Two middle stages of a toy's reducer each need a gear that is driven at 3 to 1 and drives the next one. One design must serve both places. Datum: the end of the driving teeth, z = 0, on the gear's axis; module 0.5.

- Pin: 2 mm steel, fixed, between bosses at z -0.2 and 10.2.
- Driven in both places by 12 teeth at 12 mm, available from z 5.9 to 10.5.
- Drives, in one place, 36 teeth at 12 mm, z 2.5 to 5.5; in the other, 42 nylon teeth at 13.5 mm, z 0.2 to 5.9.
- On that 13.5 mm axis a hub of 3.8 mm radius passes beside the driven teeth.
- Worst tooth load, when a child forces the output back: 27.6 N on the 42-tooth mesh.
- Up to 1,040 rpm, greased.
- 40,000 a year.

One shape for both places means one mould, so the gear follows the harder place in every respect.

The pinion has 12 teeth over 6.5 mm and covers the full 5.7 mm face of the 42-tooth gear. 27.6 N along the pitch circle is 29.4 N square to the flank. At a tooth's tip 23.7 N of it bends the tooth, 0.99 mm above a root 0.75 mm thick: 6 × 23.7 × 0.99 / (5.7 × 0.75²) = 44 MPa, about two thirds of what acetal bears before it yields. A shift of +0.25 module thickens their roots.

Sharp corners where the teeth meet the root circle can nearly double that stress and take it past yield, so the roots have a radius of 0.1 mm. By Dolan and Broghamer's formula this leaves a factor of 0.18 + (0.75 / 0.1)^0.15 × (0.75 / 0.99)^0.45 = 1.37, and 1.37 × 44 = 60 MPa, about nine tenths of yield. The mating tips stay 0.12 mm off the pinion's root circle, so they clear the radius. The wheel's teeth have the same one.

The wheel has 36 teeth, 3 mm wide, with the opposite shift and a full addendum. The bore is 2.2 mm on a 2 mm pin, so the gears can move apart under load, and the longer teeth stay in mesh. The tip radius of 9.38 mm still passes the neighbouring hub by 0.3 mm.

A recess 1.5 mm deep leaves a thin web between rim and hub, so the wheel cools evenly. The hub stands 0.5 mm proud as the thrust face.

The part in FreeCAD (millimetres):

```python
"""Cluster gear."""

import FreeCAD as App
import Part
from FreeCAD import Vector
from math import acos, asin, cos, degrees, pi, radians, sin, sqrt, tan

DRAFT = 1
RIB_DRAFT = 0.7
MODULE, PRESSURE, SHIFT, ADDENDUM, THINNING = 0.5, 20, 0.25, 0.9, 0.06
WHEEL_ADDENDUM = 1  # the clusters' wheels have full teeth, which stay in mesh when the gears take up the play on their pins
TOOTH_ROOT_R = 0.1  # sharp roots could yield when the output is forced back; the mating tips clear this radius
PINION_TEETH = 12
WHEEL_TEETH = 36
GEAR_BORE = 2.2
GEAR_HUB, GEAR_HUB_HIGH = 4.2, 0.5
CLUSTER_PINION, CLUSTER_WHEEL = 6.5, 3  # face widths


def polar(radius, angle, centre=Vector(0, 0, 0)):
    return centre + Vector(radius * cos(radians(angle)), radius * sin(radians(angle)), 0)


def lean(height, angle=DRAFT):
    return height * tan(radians(angle))


def tube(diameter, height, draft=RIB_DRAFT):
    """A drafted boss that stands on z = 0 and has that diameter at its tip."""
    return Part.makeCone(diameter / 2 + lean(height, draft), diameter / 2, height)


def spur(teeth, shift, addendum=ADDENDUM):
    """An involute outline with a tooth on +x."""
    pitch, angle = MODULE * teeth / 2, radians(PRESSURE)
    base, tip, root = pitch * cos(angle), pitch + MODULE * (addendum + shift), pitch - MODULE * (1.25 - shift)
    thickness = MODULE * (pi / 2 + 2 * shift * tan(angle)) - THINNING

    def flank(r, side):
        at = acos(min(base / r, 1))
        return polar(r, side * degrees(thickness / 2 / pitch + tan(angle) - angle - tan(at) + at))

    # each root fillet touches the root circle and the radial foot of the flank
    start = max(base, root - 0.05)
    centre_r = root + TOOTH_ROOT_R
    foot = sqrt(centre_r**2 - TOOTH_ROOT_R**2)
    foot_angle = degrees(thickness / 2 / pitch + tan(angle) - angle)
    turn = degrees(asin(TOOTH_ROOT_R / centre_r))
    root_angle = foot_angle + turn

    def root_fillet(side):
        centre = polar(centre_r, side * root_angle)
        middle = polar(TOOTH_ROOT_R, side * (foot_angle + 225 + turn / 2), centre)
        return Part.Arc(polar(root, side * root_angle), middle, flank(foot, side)).toShape()

    step = 360 / teeth
    tooth = [
        root_fillet(-1),
        Part.LineSegment(flank(foot, -1), flank(start, -1)).toShape(),
        Part.Arc(*[flank(r, -1) for r in (start, (start + tip) / 2, tip)]).toShape(),
        Part.LineSegment(flank(tip, -1), flank(tip, 1)).toShape(),
        Part.Arc(*[flank(r, 1) for r in (tip, (start + tip) / 2, start)]).toShape(),
        Part.LineSegment(flank(start, 1), flank(foot, 1)).toShape(),
        root_fillet(1),
        Part.Arc(polar(root, root_angle), polar(root, step / 2), polar(root, step - root_angle)).toShape(),
    ]
    outline = [
        edge.rotated(Vector(0, 0, 0), Vector(0, 0, 1), i * step)
        for i in range(teeth)
        for edge in tooth
    ]
    return Part.Face(Part.Wire(outline))


pinion = spur(PINION_TEETH, SHIFT).extrude(Vector(0, 0, CLUSTER_PINION))
wheel = spur(WHEEL_TEETH, -SHIFT, WHEEL_ADDENDUM).extrude(Vector(0, 0, CLUSTER_WHEEL))
wheel.translate(Vector(0, 0, CLUSTER_PINION))

# leaves a web between hub and rim
recess_r, recess_depth = MODULE * WHEEL_TEETH / 2 - 2.1, CLUSTER_WHEEL / 2
recess = Part.makeCone(
    recess_r - lean(recess_depth), recess_r, recess_depth,
    Vector(0, 0, CLUSTER_PINION + CLUSTER_WHEEL - recess_depth),
)

hub = tube(GEAR_HUB, CLUSTER_WHEEL + GEAR_HUB_HIGH, DRAFT)
hub.translate(Vector(0, 0, CLUSTER_PINION))
bore = Part.makeCylinder(GEAR_BORE / 2, CLUSTER_PINION + CLUSTER_WHEEL + GEAR_HUB_HIGH + 2, Vector(0, 0, -1))

part = pinion.fuse(wheel.cut(recess)).removeSplitter()
part = part.fuse(hub).removeSplitter()

result = part.cut(bore)
Part.show(result)
```
